This is the standing half of a small bowl feeder's drive. A magnet on it twists about 4 kg of bowl at 95 Hz. It stands on rubber, so it should weigh at least twice that, or it will shake instead of the bowl.

Datum: centre of the top face, z up.
- Springs at 90°, 210° and 330°: the mid-plane passes through radius 66, z = 39, and leans 20° clockwise as it rises. The seat is 2.8 mm under that plane. Two M6, 15 mm apart, sit 28 mm down the spring. Its clamped end is 30 mm wide and 14 mm long, centred on them.
- Magnet: 56 mm square, stands on shims from z = 3 up, held by two M6 screws from below, 36 mm apart along the 0° line.
- Cover: 188 mm inside diameter, reaching down to z = -10; M4 at 20°, 90° and 160°, z = -5.
- Feet below: three M6 on a 160 mm circle, at 0°, 120° and 240°.
- Transport bolts: three M6 through, midway between the springs at radius 66.

Eighty a year.

The base has to be heavy, so it is a solid iron disc 200 mm across and 43 mm thick: π x 10² x 4.3 cm³ x 7.2 g = 9.7 kg, about 10 kg with its lugs. In aluminium the same disc would weigh 3.6 kg, less than the bowl it has to hold still.

Three leaning lugs on a disc would mean milling away a lot of metal. Sand casting gives them directly, and 80 a year justify a simple pattern. It asks for 2° of draft, 2 mm fillets round the lugs and pad, and 2 mm of stock where a cutter follows.

Machining is kept to the holes, the rim, the magnet's pad, the three spring seats and a 10 mm high step that centres the cover with 0.1 mm of play all round.

The lugs are 36 mm wide at the root and about 19 mm high, enough to back the whole clamped end of a spring. The magnet's screw heads are sunk 5 mm.

CAD program (build123d, mm):

```python
"""Small drive base."""

from collections import namedtuple
from math import cos, radians, sin, tan
from build123d import *

DOWEL_TRAVEL = 2  # of a pair's second dowel in its slot
SMALL_DRIVE = dict(r=100, thick=43, leaf_r=66, leaf_w=30, feet=160, foot=(25, 25), top_r=89, bolt=6, bolt_long=20, bolts=(-7.5, 7.5), hand=1, hz=95)
SPIGOT = 10
SPIGOT_IN = 6
DRIVE_GAP = 78
DRAFT = 2
CAST_STOCK = 2
CAST_RADIUS = 2
LEAF_LEAN, LEAF_HALF, LEAF_T, LEAF_BOLT, LEAF_CLAMP, LEAF_ANGLES = 20, 35, 1.2, 28, (14, 5), (90, 210, 330)
LEAVES, LEAF_SPACER, LUG_BACK = 3, 0.5, 17  # each spring is a pack, free over 42, with spacers between the leaves and on both seats
PACK_T = LEAVES * LEAF_T + (LEAVES + 1) * LEAF_SPACER  # from seat to seat
FOOT_ANGLES = (0, 120, 240)
SKIRT_SCREWS = (20, 90, 160)
MAGNET_SIDE = 56
MAGNET_SCREWS = 36
PAD_H = 3
THREAD_PITCH = {3: 0.5, 4: 0.7, 5: 0.8, 6: 1, 8: 1.25, 10: 1.5, 12: 1.75}
CLEARANCE = {3: 3.4, 4: 4.5, 5: 5.5, 6: 6.6, 8: 9, 10: 11, 12: 13.5}
COUNTERBORE = {3: 6, 4: 8, 5: 9.5, 6: 11, 8: 14}
UP = (0, 0, 1)
DOWN = (0, 0, -1)
LOW = (Align.CENTER, Align.CENTER, Align.MIN)
CUT = Mode.SUBTRACT


def about(size, middle=0):
    return middle - size / 2, middle + size / 2


def grid(xs, ys, z):
    return [(x, y, z) for x in xs for y in ys]


def polar(radius, angle, z=0):
    return radius * cos(radians(angle)), radius * sin(radians(angle)), z


def facing(at, z_dir, x_dir=None):
    return Plane(origin=at, z_dir=z_dir) if x_dir is None else Plane(origin=at, x_dir=x_dir, z_dir=z_dir)


def aim(at, z_dir, x_dir=None):
    return facing(at, z_dir, x_dir).location


def moved(place, point):
    return tuple((place * Pos(point)).position)


def turned(place, way):
    return tuple(Vector(moved(place, way)) - place.position)


def rounds(d, points, way, length, mode=Mode.ADD):
    with Locations(*[aim(point, way) for point in points]):
        Cylinder(d / 2, length, align=LOW, mode=mode)


def outline(corners, plane=Plane.XY, radii=()):
    """A closed outline, with radii as (corner, radius)."""
    with BuildSketch(plane) as section:
        Polygon(*corners, align=None)
        for corner, radius in radii:
            fillet(section.vertices().sort_by_distance((*corners[corner], 0))[0], radius)
    return section.sketch


def slots(ends, width, way, length):
    """Slots with round ends, each between two points."""
    for a, b in ends:
        a, b = Vector(a), Vector(b)
        with BuildSketch(facing((a + b) / 2, way, b - a)) as section:
            SlotCenterToCenter((b - a).length, width)
        extrude(section.sketch, length, dir=way, mode=CUT)


def turn(corners, start=0, angle=360, mode=Mode.ADD):
    """An outline in radius and z, revolved about z."""
    revolve(outline(corners, Plane.XZ.rotated((0, 0, start))), Axis.Z, angle, mode=mode)


def ring(radii, z, start=0, angle=360, mode=Mode.ADD):
    turn([(radii[0], z[0]), (radii[1], z[0]), (radii[1], z[1]), (radii[0], z[1])], start, angle, mode)


Hole = namedtuple("Hole", "kind d at way depth blind head pitch")
LEFT_OUT = []


def bore(kind, d, points, way, depth, blind=False, head=None, pitch=0):
    """Holes from points along a way. A blind one ends in the drill's point; under a thread the drill goes 2.5 pitches further."""
    holes = [Hole(kind, d, Vector(point), Vector(way), depth, blind, head, pitch) for point in points]
    for which, listed in LEFT_OUT:
        if which(holes[0]):
            return listed.extend(holes)
    if kind == "slot":
        return slots(map(slot_ends, points), d, way, depth)
    rounds(d, points, way, depth, CUT)
    if head:
        with Locations(*[aim(point, way) for point in points]):
            if kind == "sink":
                Cone(head[0] / 2, 0, head[0] / 2, align=LOW, mode=CUT)
            else:
                Cylinder(head[0] / 2, head[1], align=LOW, mode=CUT)
    if blind:
        core, beyond = d - pitch, 2.5 * pitch
        rounds(core, points, way, depth + beyond, CUT)
        with Locations(*[aim(hole.at + hole.way * (depth + beyond), way) for hole in holes]):
            Cone(core / 2, 0, 0.3 * core, align=LOW, mode=CUT)


def clear(m, points, way, depth):
    bore("drill", CLEARANCE[m], points, way, depth)


def sunk(m, points, way, depth, seat):
    bore("drill", CLEARANCE[m], points, way, depth, head=(COUNTERBORE[m], seat))


def tapped(m, points, way, depth, blind=True, pitch=None):
    bore("tap", m, points, way, depth, blind, pitch=pitch or THREAD_PITCH[m])


def slot_ends(point):
    return [Vector(point) + Vector(x, 0, 0) for x in about(DOWEL_TRAVEL)]


def leaf_place(drive, angle):
    """A leaf's middle over the disc at z = 0: x along the disc's radius, y along the leaf, z away from this disc's seat."""
    lean, hand = radians(LEAF_LEAN), drive["hand"]
    return Rot(0, 0, angle) * aim((drive["leaf_r"], 0, DRIVE_GAP / 2), (0, hand * cos(lean), sin(lean)), (-hand, 0, 0))


def spring_lug(drive):
    """As cast, with stock on its leaning face; the leaf's middle is over the origin."""
    lean, hand, draft = radians(LEAF_LEAN), drive["hand"], tan(radians(DRAFT))
    height = DRIVE_GAP / 2 - (LEAF_HALF - LEAF_CLAMP[0]) * cos(lean)
    toe = DRIVE_GAP / 2 * tan(lean) + (CAST_STOCK - PACK_T / 2) / cos(lean)
    with BuildPart() as lug:
        for z in (-1, height):
            front, back, half = toe - z * tan(lean), z * draft - LUG_BACK, drive["leaf_w"] / 2 + 3 - z * draft
            with BuildSketch(Plane.XY.offset(z)):
                with Locations((0, hand * (front + back) / 2)):
                    Rectangle(2 * half, front - back)
        loft(ruled=True)
    return lug.part


def drive_casting(drive, radius, thick, stock=0):
    """A disc under z = 0 with three spring lugs and the magnet's pad, as it leaves the sand."""
    taper, pad_r, radius = (thick + stock) * tan(radians(DRAFT)), 0.75 * MAGNET_SIDE, radius + CAST_STOCK
    with BuildPart() as casting:
        turn([(0, -thick - stock), (radius + taper, -thick - stock), (radius, 0), (pad_r + 1, 0), (pad_r, PAD_H + CAST_STOCK), (0, PAD_H + CAST_STOCK)])
        lug = spring_lug(drive)
        with Locations(*[Rot(0, 0, angle) * Pos(drive["leaf_r"], 0, 0) for angle in LEAF_ANGLES]):
            add(lug)
        disc = casting.faces().filter_by(Axis.Z).filter_by_position(Axis.Z, -0.1, 0.1)[0]
        fillet([edge for wire in disc.inner_wires() for edge in wire.edges()], CAST_RADIUS)
    return casting.part


def transport_holes(drive):
    return [polar(drive["leaf_r"], angle + 60) for angle in LEAF_ANGLES]


def machine_disc(drive, radius, thick):
    """Mills the rim, the pad and the three seats, and taps the seats. The holes between them take the transport bolts."""
    ring((radius, radius + 3 * CAST_STOCK), (-thick, 0), mode=CUT)
    clear(6, transport_holes(drive), DOWN, thick)
    rounds(1.5 * MAGNET_SIDE + 4, [(0, 0, PAD_H)], UP, CAST_STOCK, CUT)
    for angle in LEAF_ANGLES:
        place = leaf_place(drive, angle)
        with Locations(place * Pos(0, -LEAF_HALF - 1, -PACK_T / 2)):
            Box(drive["leaf_w"] + 10, LEAF_HALF, 2 * CAST_STOCK, align=(Align.CENTER, Align.MIN, Align.MIN), mode=CUT)
        tapped(drive["bolt"], [moved(place, (x, -LEAF_BOLT, -PACK_T / 2)) for x in drive["bolts"]], turned(place, DOWN), drive["bolt_long"] - 8)


def spigot_r(drive):
    return drive["r"] - SPIGOT_IN


drive = SMALL_DRIVE

thick = drive["thick"]
with BuildPart() as part:
    add(drive_casting(drive, drive["r"], thick))
    ring((spigot_r(drive) - 0.1, drive["r"]), (-SPIGOT, 0), mode=CUT)  # the skirt's seat
    machine_disc(drive, drive["r"], thick)
    sunk(6, grid(about(MAGNET_SCREWS), [0], -thick), UP, thick + PAD_H, 5)
    tapped(6, [polar(drive["feet"] / 2, angle, -thick) for angle in FOOT_ANGLES], UP, 14)
    for angle in SKIRT_SCREWS:
        tapped(4, [polar(spigot_r(drive), angle, -SPIGOT / 2)], polar(-1, angle), 9)

result = part.part
```
